Two displacers of a cryogenic refrigerator hang one below the other, each in its own bore. The bores are never perfectly in line. A small connector is needed that pulls and pushes the lower displacer without forcing it sideways.
- Each displacer has a socket, 12.5 mm across and 14 mm deep. The sockets face each other across a 2 mm gap.
- A 4 mm pin, fixed in the displacer, crosses each socket 7 mm from its mouth. The two pins are at right angles.
- Load: up to 100 N each way, at 120 strokes a minute.
- Temperature: about 80 K, in dry helium without oil.
- Lost motion along the stroke should stay near 0.2 mm in all.

Crossed pins already suggest a small universal joint, so the link can be a plain 12 mm pin of 6061 with two cross holes. It is turned from bar and drilled, and it stays tough at 80 K.

The holes are 7 + 2 + 7 = 16 mm apart and at right angles. At 4.1 mm they leave 0.1 mm on each pin, 0.2 mm of lost motion in all. The link can tilt about each pin and slide along it, within the 0.25 mm that it has all round in the sockets. That lets the lower displacer settle in its own bore.

It reaches 6 mm past each hole, for a length of 28 mm, and stops 1 mm short of each socket's floor. The load therefore goes through the pins. At 100 N they press on the holes with only 100 / (4 × 12) = 2 MPa.

The part in CadQuery (millimetres):

```python
"""Link."""

import cadquery as cq

EDGE = 0.5
LINK_D = 12
LINK_SOCKET = 14
LINK_GAP = 2
LINK_PIN = 4
LINK_END = 6
LINK_SPAN = LINK_SOCKET + LINK_GAP


def cross_hole(plane, d, z):
    return cq.Workplane(plane, origin=(0, 0, z)).circle(d / 2).extrude(LINK_D, both=True)


link = (
    cq.Workplane("XY", origin=(0, 0, -LINK_END))
    .circle(LINK_D / 2)
    .extrude(LINK_SPAN + 2 * LINK_END)
    .faces("<Z or >Z")
    .edges()
    .chamfer(EDGE)
    .cut(cross_hole("YZ", LINK_PIN + 0.1, 0))
    .cut(cross_hole("XZ", LINK_PIN + 0.1, LINK_SPAN))
)

result = link
```
